The push handle of a cleaning robot is welded to two small ears at the rear corners of its lid plate. The ears alone are too weak; this part reinforces one of them from below. 600 a year.

Datum: the machine's middle line (x) and drive axle (y, forward positive).

- Lid plate: 4 mm aluminium 5052. Its rear corner has a radius of about 112, with the centre near x 167, y -182.
- Ear: it reaches out from x 185 to the handle, and is about 50 mm wide at its root.
- Handle: 32 mm aluminium tube, its axis 4 mm below the plate's underside. Its inner side runs from x 185, y -317 to x 234, y -282, on a 104 radius.
- The plastic body's top lies 6 mm below the plate.
- A latch fills the space up to x 157.
- Load: 500 N down at the handle's middle, y -352, shared by both ears. The body may help to carry it.

Each ear takes 250 N about 70 mm from its root: 17,500 N mm. The 4 mm plate alone would see 17,500 / 133 = 131 MPa, more than 5052 keeps beside a weld. A second layer, welded all round, makes the section 9 mm thick and the stress 26 MPa.

The layer is 5 mm, which leaves 1 mm to the body. Under a heavy hand it sets down there, and the body takes the load.

Its outline follows the handle's inner side, so a second weld holds the tube near its mid-height. It then runs in under the plate's corner as far as y -185, to spread the load past the ear. It starts at x 160, beside the latch, and its inner corner is cut off at 45°.

It is flat, laser-cut from the plate's own alloy. Turned over, the same blank serves the other side. It is powder-coated with the lid.

The model, in build123d:

```python
"""Ear doubler."""

import math
from build123d import *

BODY_W = 572
BODY_REAR = -305
BODY_FRONT = 450
WIDEST_Y = 40
END_CROWN, SIDE_CROWN, REAR_CORNER, FRONT_CORNER = 1700, 6000, 115, 140
CAP_INSET = 3
HANDLE_D = 32
HANDLE_Y = -352
HANDLE_Z = 820
HANDLE_BOW, HANDLE_BOW_ANGLE, HANDLE_R, HANDLE_BEND, HANDLE_END_L, HAND_GAP = 900, 7.5, 120, 42, 6, 185
HANDLE_FLAT = 50  # between the bends, for the clamp of the bender
DOUBLER_FROM, DOUBLER_T = (160, -185), 5  # under the handle's ears; a load on the handle sets them down on the body
SIDES = (-1, 1)


def outline(points, radius=0):
    """A face with straight sides; radius is one number, or one for each corner."""
    radii = radius if isinstance(radius, (list, tuple)) else [radius] * len(points)
    with BuildSketch() as sketch:
        Polygon(*(points if Wire.make_polygon(points).is_closed and area(points) > 0 else points[::-1]), align=None)
        for point, r in zip(points, radii):
            if r:
                fillet(sketch.vertices().sort_by_distance((*point, 0))[0], r)
    return sketch.sketch


def area(points):
    return sum(a[0] * b[1] - b[0] * a[1] for a, b in zip(points, [*points[1:], points[0]])) / 2


def crowned(rear, front, width, widest, crowns, corners, inset):
    """A rounded outline with bulging sides; crowns are the radii of its ends and flanks, corners those at the rear and front."""
    with BuildSketch() as sketch:
        ends = [(0, rear + crowns[0], 90, crowns[0]), (0, front - crowns[0], 270, crowns[0])]
        flanks = [(s * (width / 2 - crowns[1]), widest, 90, crowns[1]) for s in SIDES]
        for k, (x, y, seam, r) in enumerate(ends + flanks):
            add(Pos(x, y) * Face(Wire.make_circle(r - inset)).rotate(Axis.Z, seam), mode=Mode.INTERSECT if k else Mode.ADD)
        fillet(sketch.vertices().filter_by(lambda v: v.Y < 0), corners[0] - inset)
        fillet(sketch.vertices().sort_by(Axis.Y)[-2:], corners[1] - inset)
    return sketch.sketch


def plan(inset=0):
    """The body's outline at its top, seen from above."""
    return crowned(BODY_REAR, BODY_FRONT, BODY_W, WIDEST_Y, (END_CROWN, SIDE_CROWN), (REAR_CORNER, FRONT_CORNER), inset)


def handle_path(inward=0):
    """The handle's middle line from its left end to its right, or a line so far inside it."""
    with BuildLine():
        bow = JernArc((0, HANDLE_Y + inward), (1, 0), HANDLE_BOW - inward, HANDLE_BOW_ANGLE)
        link = PolarLine(bow @ 1, HANDLE_FLAT, direction=bow % 1)
        bend = JernArc(link @ 1, link % 1, HANDLE_R - inward, HANDLE_BEND)
    points = [e @ k for e, k in ((bow, 1), (link, 1), (bend, 0.5), (bend, 1))] + [bend @ 1 + (bend % 1) * HANDLE_END_L]
    left = [Vector(-p.X, p.Y) for p in points]
    with BuildLine() as path:
        Line(left[4], left[3])
        ThreePointArc(left[3], left[2], left[1])
        Line(left[1], left[0])
        ThreePointArc(left[0], bow @ 0, points[0])
        Line(points[0], points[1])
        ThreePointArc(*points[1:4])
        Line(points[3], points[4])
    return path.edges(), points[4], bend % 1


def eared_plan(z):
    """The cap's outline, with two ears that reach out to the handle at this height."""
    edges, end, _ = handle_path(math.sqrt((HANDLE_D / 2) ** 2 - (z - HANDLE_Z) ** 2))
    with BuildSketch() as sketch:
        with BuildLine():
            add(edges)
            Polyline(end, (HAND_GAP, -200), (-HAND_GAP, -200), (-end.X, end.Y))
        make_face()
        with Locations((0, HANDLE_Y)):
            Rectangle(2 * HAND_GAP, 400, mode=Mode.SUBTRACT)
        add(plan(CAP_INSET))
    return sketch.sketch


x, y = DOUBLER_FROM
with BuildPart() as doubler:
    with BuildSketch():
        add(eared_plan(HANDLE_Z))
        add(outline([(x, y - 40), (x + 40, y), (BODY_W, y), (BODY_W, HANDLE_Y), (x, HANDLE_Y)], [10, 10, 0, 0, 0]), mode=Mode.INTERSECT)
    extrude(amount=DOUBLER_T / 2, both=True)

result = doubler.part
```
